A manipulator's upper arm turns on a 30 mm pin that passes through two titanium side plates. Cover the pin's end on each plate.

Distances are from the plate's outer face, on the pin's axis. On one side the pin has a 12 mm stub that ends 14 mm out. A potted angle sensor, 44 mm across and 10 mm thick, sits round the stub from 3 to 13 mm; its outer ring must be held still by your part, and its thin lead must get out sideways. On the other side the pin stands out only 2 mm, and there is no sensor.

Each plate has three M4 threads on a 58 mm circle. The sensor can live in seawater, but not with knocks from steel structures. Eight a year.

Water may come in, so this is a guard and not a pressure case, and it needs no seal. I turn it from titanium grade 2 bar. Aluminium would be cheaper, but against a titanium plate in seawater it would corrode wherever a knock had broken its coating.

The recess is 44 mm across, so the sensor's outer ring can be bonded straight into it, and 17 mm deep, which leaves 3 mm beyond the stub. The roof over it is 5 mm thick, for knocks.

At 72 mm outside, the wall is 14 mm thick. That takes the three M4 screws with their heads sunk 6 mm, out of the way of anything that scrapes past. The outer edge has a 2 mm chamfer.

One slot 3.2 mm wide, midway between two screws, lets the lead out. It is milled through the wall from the face that sits on the plate up to a round end centred 8 mm up, so that the lead slides in with the sensor. A plain hole at that height would fail: the sensor fills the recess, so the lead would be crushed between ring and wall on the 8 mm from the cap's mouth to the hole. The plain side uses the same cap with that slot idle; a second version would save nothing at eight a year.

The model, in CadQuery:

```python
"""Shoulder cap."""

import cadquery as cq

SCREWS = {4: (0.7, 3.3, 4.5, 7, 8.2, 3)}
SHOULDER_CAP = dict(d=72, high=22, bore=44, deep=17, circle=58)


def make_shoulder_cap():
    d, high, bore, deep, circle = (SHOULDER_CAP[k] for k in ("d", "high", "bore", "deep", "circle"))

    piece = (
        cq.Workplane("XZ")
        .polyline([
            (0, deep),
            (bore / 2, deep),
            (bore / 2, 0.5),
            (bore / 2 + 0.5, 0),
            (d / 2, 0),
            (d / 2, high - 2),
            (d / 2 - 2, high),
            (0, high),
        ])
        .close()
        .revolve(360, (0, 0), (0, 1))
    )

    piece = (
        piece.faces(">Z")
        .workplane(origin=(0, 0, high))
        .polarArray(circle / 2, 60, 360, 3)
        .cboreHole(SCREWS[4][2], SCREWS[4][4], 6)
    )

    # for the resolver's lead, which slides in from the mouth
    lead = (
        cq.Workplane("YZ")
        .workplane(offset=bore / 2 - 1)
        .slot2D(2 * 8 + 3.2, 3.2, 90)  # its middle lies on the cap's mouth
        .extrude((d - bore) / 2 + 2)
    )
    return piece.cut(lead)


result = make_shoulder_cap()
```
